A free-standing post beside a film slitter carries two swinging arms, each loaded with up to 120 kg of film rolls. Please design what the post stands on. The post ends in a flange 195 mm in diameter, with six M12 screws on a 160 mm circle that enter from above and reach 20 mm below the flange. With both arms full and pointing the same way, the post passes down a moment of about 3.0 kNm, in any direction over a quarter turn. The floor is concrete, not quite level, and may be drilled for M12 anchors. The arms have to line up with the machine's shafts, so the post must be set upright on site. Forty a year.

A single plate of 25 mm S235 is enough: flame cut, drilled, tapped and painted, with nothing to weld. It is 790 mm square. Bent across its full width, each half takes about 1.5 kNm, and 1.5 million / 82,300 mm³ is 18 MPa.

Six M12 threads on the 160 mm circle take the post's screws. They go right through, and the 25 mm thickness holds the whole 20 mm of screw.

Four M16 threads in the corners, 370 mm from each centre line, take jack screws, which set the post upright on an uneven floor. The wide spacing makes the setting fine.

The stand can't be trusted to stay up by its own weight, so there are four 14 mm holes for M12 anchors, 320 mm from each centre line. The worst case is an arm load towards a corner. One anchor then pulls about 3.0 kNm x 0.4525 m / 0.41 m² = 3.3 kN.

The part in CadQuery (millimetres):

```python
"""Base."""

import cadquery as cq
from math import cos, radians, sin

SIDES = (-1, 1)


def bolts(pcd, count):
    angles = [radians((k + 0.5) * 360 / count) for k in range(count)]
    return [(pcd / 2 * cos(a), pcd / 2 * sin(a)) for a in angles]


JACK_EDGE = 25
ANCHOR_HOLE = 14
BASE_W = 790
BASE_T = 25
POST_PCD = 160
BASE_JACKS = [(u * (BASE_W / 2 - JACK_EDGE), v * (BASE_W / 2 - JACK_EDGE)) for u in SIDES for v in SIDES]
BASE_ANCHORS = [(u * 320, v * 320) for u in SIDES for v in SIDES]  # holes for M12 floor anchors, which are set on site

base = (
    cq.Workplane("XY")
    .rect(BASE_W, BASE_W)
    .extrude(BASE_T)
    .edges("|Z")
    .fillet(5)
    .faces(">Z")
    .workplane(origin=(0, 0, BASE_T))
    .pushPoints(BASE_JACKS)
    .hole(16)
    .pushPoints(bolts(POST_PCD, 6))
    .hole(12)
    .pushPoints(BASE_ANCHORS)
    .hole(ANCHOR_HOLE)
)

result = base
```
